A wearable device carries its battery across the lower back. The wearer must be able to slide it in from the right by feel, have it lock, and take it out with one hand.

Datum: the battery's middle, on the plane that touches the housing's back. x runs right, y up, z backward.
- Battery: 140 × 73 mm, from z = 3.8 to 54.4, about 0.65 kg.
- On its inner face: a rib 3 wide and 1.5 high along x at y = −28, and a catch pocket 2.5 deep and 18 wide whose edge is at x = 61.
- On its upper side: a cable gland 13 across its corners and 14 high, at x = 56, z = 38. Its cable plugs into the housing above.
- Housing: four M4 threaded inserts at x = ±24, y = ±20, with seats at z = 0.5. Beyond them the surface curves away forward on a 400 mm radius.

The wearer bends, kneels and brushes past things, so the lock must not open by accident. 100 a year.

Hoops, a stop and a spring latch in one piece would need a complicated mould. At 100 a year I sinter it in PA12, which is also tough enough for the latch.

Two hoops, 19 mm wide and 2.5 mm thick, hold the battery with 0.3 mm of play. A ledge along the lower side joins them. The first hoop flares by 3 mm over its last 6 mm, so the battery finds its way in unseen. A lip at the left end stops it.

The latch is a tongue in the 3 mm base, 16 mm wide and 46 mm long. Its barb rises 2.2 mm into the pocket. Pressing the end with about 9 N frees it, and the housing's curve leaves room for the movement. Two fingers beside the tongue reach 3 mm past it, so a knock from the right meets them first. Against a knock from behind, plain fingers would not be enough: they lie level with the tongue and would bend with it, so about 35 N across all three would open the lock. So each finger has a foot under its end, 7 mm high, which meets the housing before the finger has given 1 mm. The tongue's end must go about 4 mm to open, and only something about as narrow as a thumb can press it that far.

A groove for the rib lets the battery in only one way round. The four screws are countersunk, as the battery slides over them.

CAD program (CadQuery, mm):

```python
"""Battery dock. The pack slides in from the right, through both hoops, up to the lip; the latch snaps into the pocket in its inner face, and lets go under 9 N on its tab."""

import cadquery as cq

CLEAR = {2.5: 2.9, 3: 3.4, 4: 4.5, 5: 5.5}
SEAM = 0.3
PACK_W = 140
PACK_H = 73
PACK_Z = (3.8, 54.4)
DOCK_Z, DOCK_BANDS, DOCK_T, DOCK_SCREWS = (0.5, 3.5), (30, 49), 2.5, [(x, y) for x in (-24, 24) for y in (-20, 20)]
LATCH_ROOT, LATCH_AT, LATCH_END, LATCH_W, LATCH_BARB, LATCH_GUARD = 31, 61, 77, 16, 2.2, 6
LATCH_FEET = [(70, -5.4), (76, -6.5)]  # x and z of the feet's soles, which slope with the housing and stay just clear of it
DOCK_FLARE, KEY_Y, KEY_W, KEY_H = (6, 3), -28, 3, 1.5  # the first hoop's mouth; a rib that lets the pack in one way only

half, end, top = PACK_H / 2 + SEAM, PACK_W / 2 + 2 * SEAM, PACK_Z[1] + SEAM
barb, slit = PACK_Z[0] + LATCH_BARB, LATCH_W / 2 + 1
floor_t = DOCK_Z[1] - DOCK_Z[0]


def hoop(out, floor, r=0):
    """A hoop's outline in y and z, with its upper corners rounded."""
    y, z = half + out, top + out
    sketch = cq.Sketch().polygon([(-y, floor), (y, floor), (y, z), (-y, z), (-y, floor)])
    return sketch.vertices(">Y").fillet(r).reset() if r else sketch


def flared(narrow, wide):
    """The first hoop's mouth, from one outline to the other."""
    return (
        cq.Workplane("YZ", origin=(DOCK_BANDS[1] - DOCK_FLARE[0], 0, 0))
        .placeSketch(narrow, wide.moved(cq.Location(cq.Vector(0, 0, DOCK_FLARE[0]))))
        .loft()
    )


dock = cq.Workplane("YZ").placeSketch(hoop(DOCK_T, DOCK_Z[0], DOCK_T)).extrude(DOCK_BANDS[1], both=True)
dock = dock.union(flared(hoop(DOCK_T, DOCK_Z[0], DOCK_T), hoop(DOCK_T + DOCK_FLARE[1], DOCK_Z[0], DOCK_T)))
dock = dock.cut(flared(hoop(0, DOCK_Z[1]), hoop(DOCK_FLARE[1], DOCK_Z[1])))
dock = dock.cut(cq.Workplane("YZ").placeSketch(hoop(0, DOCK_Z[1])).extrude(end, both=True))

window = (
    cq.Workplane("XY", origin=(0, 10 - half, DOCK_Z[1]))
    .box(2 * DOCK_BANDS[0], 3 * half, 2 * top, centered=(True, False, False))
    .edges("|Z and <Y")
    .fillet(4)
)
dock = dock.cut(window)

plate = cq.Workplane("XY", origin=(-end - DOCK_T, 0, DOCK_Z[0]))
dock = dock.union(plate.box(end + DOCK_T, 2 * (half - 3), floor_t, centered=(False, True, False)))
dock = dock.union(plate.box(DOCK_T, 2 * (half - 3), floor_t + 4, centered=(False, True, False)))

# two fingers guard the tab
fingers = (
    cq.Workplane("XY", origin=(0, 0, DOCK_Z[0]))
    .box(LATCH_END + 3, 2 * (slit + LATCH_GUARD), floor_t, centered=(False, True, False))
    .edges("|Z and >X")
    .fillet(3)
)
dock = dock.union(fingers).cut(
    cq.Workplane("XY", origin=(LATCH_ROOT, 0, DOCK_Z[0]))
    .box(PACK_W - LATCH_ROOT, 2 * slit, floor_t, centered=(False, True, False))
)

# feet stop the fingers on the housing, so that a broad push from behind can't open the latch
for y in (-slit, slit + LATCH_GUARD):
    dock = dock.union(
        cq.Workplane("XZ", origin=(0, y, 0))
        .polyline([*LATCH_FEET, (LATCH_FEET[1][0], DOCK_Z[0]), (LATCH_FEET[0][0], DOCK_Z[0])])
        .close()
        .extrude(LATCH_GUARD)
    )

latch = (
    cq.Workplane("XZ")
    .polyline([
        (LATCH_ROOT, DOCK_Z[0]),
        (LATCH_END, DOCK_Z[0]),
        (LATCH_END, DOCK_Z[1]),
        (LATCH_AT + 5.5, DOCK_Z[1]),
        (LATCH_AT + 1, barb),
        (LATCH_AT, barb),
        (LATCH_AT, DOCK_Z[1]),
        (LATCH_ROOT, DOCK_Z[1]),
    ])
    .close()
    .extrude(LATCH_W / 2, both=True)
)
dock = dock.union(latch)

dock = dock.cut(
    cq.Workplane("XY", origin=(0, KEY_Y, DOCK_Z[1] - KEY_H))
    .box(2 * end, KEY_W + 4 * SEAM, KEY_H, centered=(True, True, False))
)
dock = (
    dock.copyWorkplane(cq.Workplane("XY", origin=(0, 0, DOCK_Z[1])))
    .pushPoints(DOCK_SCREWS)
    .cskHole(CLEAR[4], CLEAR[4] + 2 * 2.3, 90)
)

result = dock
```
